- Shows from above and from all sides whether a quarter-turn valve is open or closed. It turns with the actuator's shaft.
- Shaft end, 20 mm above the body's top face: Ø14.95 with two flats 12 apart, 10 long, and an M6 thread in its end. A screw with a Ø23 head clamps the part down.
- Round the shaft, a washer Ø26 and a snap ring rise 4 mm above the body; cover them.
- Four coloured arrows, two yellow and two black, are fixed to it for good: each 11 long, 7.6 wide and 1.5 thick, with a Ø2 peg on its back.
- Threaded holes 42.7 mm from the shaft's axis must stay free.
- Damp rooms, -20 to 80 °C; no load but its own turning.
- 5,000 a year.

A flat disc could be read only from above, so this is a dome whose side leans in by 32 degrees. The arrows sit on that slope, 90 degrees apart, and at least one faces any viewer. Like colours lie opposite each other, so the dome reads the same whichever way round it goes on the flats.

It is 42.5 mm across and 20.7 high. The rim ends 0.5 mm above the body and hides washer and snap ring. Inside, a 5 mm hub fits the flats with 0.2 to 0.3 mm of play, and a 1.2 mm top plate rests on the shaft's end under the screw.

The arrows' pockets are about 0.7 mm deep, with a through hole for each peg, which is heat-staked inside. ABS suits that. The wall is 2 mm, and the mould needs four slides, since the pockets face sideways.

CAD program (CadQuery, mm):

```python
"""Indicator. z = 0 is the shaft's end, 20 mm above the body's top face."""

from math import cos, radians, sin, sqrt, tan
import cadquery as cq

TOP_BEARING = (15, 71.5, 77.3)
RUNNING_PLAY = 0.05  # off the shaft
STEM_D = TOP_BEARING[0] - RUNNING_PLAY
FLATS = 12
DOME_R, DOME_RIM_Z, DOME_KNEE_Z, DOME_TOP_Z, DOME_SLOPE, DOME_WALL = 21.1, -19.5, -13.5, 1.2, 32, 2
DOME_TOP_R = DOME_R - (DOME_TOP_Z - DOME_KNEE_Z) * tan(radians(DOME_SLOPE))
HUB_R, HUB_L, HUB_HOLE_R = 9, 5, 3.2
ARROW = [(2.75, -0.9), (2.75, -3.8), (3.8, -3.8), (3.8, -6), (0.3, -12)]  # one half, down the cone from its top edge
ARROW_T, ARROW_SUNK, ARROW_PLAY = 1.8, 0.8, 0.1
ARROW_PEG_D = 2
ARROW_PEG_L = 1.7
ARROW_PEG_Y = -8
STAKE_T = 1.2


def slope(length, angle):
    return length * tan(radians(angle))


def half_section(*corners):
    """A face to revolve about Z, from corners (r, z) or (r, z, fillet)."""
    points = [c[:2] for c in corners]
    section = cq.Sketch().polygon(points + points[:1])
    for r, z, radius in (c for c in corners if len(c) == 3):
        section = section.reset().vertices(cq.selectors.NearestToPointSelector((r, z, 0))).fillet(radius)
    return section.reset()


ARROW_PLACES = [
    cq.Location((0, 0, 0), (0, 0, 1), turn) * cq.Location((0, ARROW_SUNK - DOME_TOP_R, DOME_TOP_Z), (1, 0, 0), 90)
    for turn in range(0, 360, 90)
]
ARROW_BACK = cq.Plane(
    origin=(0, 0, 0), xDir=(1, 0, 0), normal=(0, sin(radians(DOME_SLOPE)), cos(radians(DOME_SLOPE)))
)


def arrow_pocket(grow, thickness, peg_l):
    """The pocket that takes a pegged arrow, with some growth."""
    outline = (
        cq.Workplane(ARROW_BACK)
        .polyline([*reversed(ARROW), *[(-x, y) for x, y in ARROW]])
        .close()
        .offset2D(grow, "intersection")
    )
    arrow = cq.Solid.extrudeLinear(outline.val(), [], cq.Vector(0, 0, thickness))
    peg_end = ARROW_BACK.toWorldCoords((0, ARROW_PEG_Y, 0)) - cq.Vector(0, 0, peg_l)
    peg = cq.Workplane("XY", origin=peg_end.toTuple()).circle(ARROW_PEG_D / 2 + grow).extrude(peg_l + ARROW_T / 2)
    return cq.Workplane(obj=arrow).union(peg)


def indicator_shell():
    inset = DOME_WALL / cos(radians(DOME_SLOPE))
    knee = DOME_KNEE_Z - (inset - DOME_WALL) / tan(radians(DOME_SLOPE))
    section = half_section(
        (HUB_HOLE_R, DOME_TOP_Z),
        (DOME_TOP_R, DOME_TOP_Z),
        (DOME_R, DOME_KNEE_Z, 1),
        (DOME_R + 0.15, DOME_RIM_Z),
        (DOME_R + 0.15 - DOME_WALL, DOME_RIM_Z),
        (DOME_R - DOME_WALL, knee),
        (DOME_TOP_R + slope(DOME_TOP_Z, DOME_SLOPE) - inset, 0, 0.6),
        (HUB_R, 0, 0.5),
        (HUB_R - 0.15, -HUB_L),
        (HUB_HOLE_R, -HUB_L),
    )
    shell = cq.Workplane("XZ").placeSketch(section).revolve(360, (0, 0, 0), (0, 1, 0))
    # Socket on the shaft's flats
    r, y = STEM_D / 2 + 0.15, (FLATS + 0.3) / 2
    x = sqrt(r**2 - y**2)
    socket = (
        cq.Workplane("XY", origin=(0, 0, -HUB_L))
        .moveTo(-x, -y)
        .lineTo(x, -y)
        .threePointArc((r, 0), (x, y))
        .lineTo(-x, y)
        .threePointArc((-r, 0), (-x, -y))
        .close()
        .extrude(HUB_L, taper=0.6)
    )
    return shell.cut(socket)


indicator = indicator_shell()
pocket = arrow_pocket(ARROW_PLAY, ARROW_T, ARROW_PEG_L + STAKE_T).val()
for place in ARROW_PLACES:
    indicator = indicator.cut(cq.Workplane(obj=pocket.moved(place)))

result = indicator
```
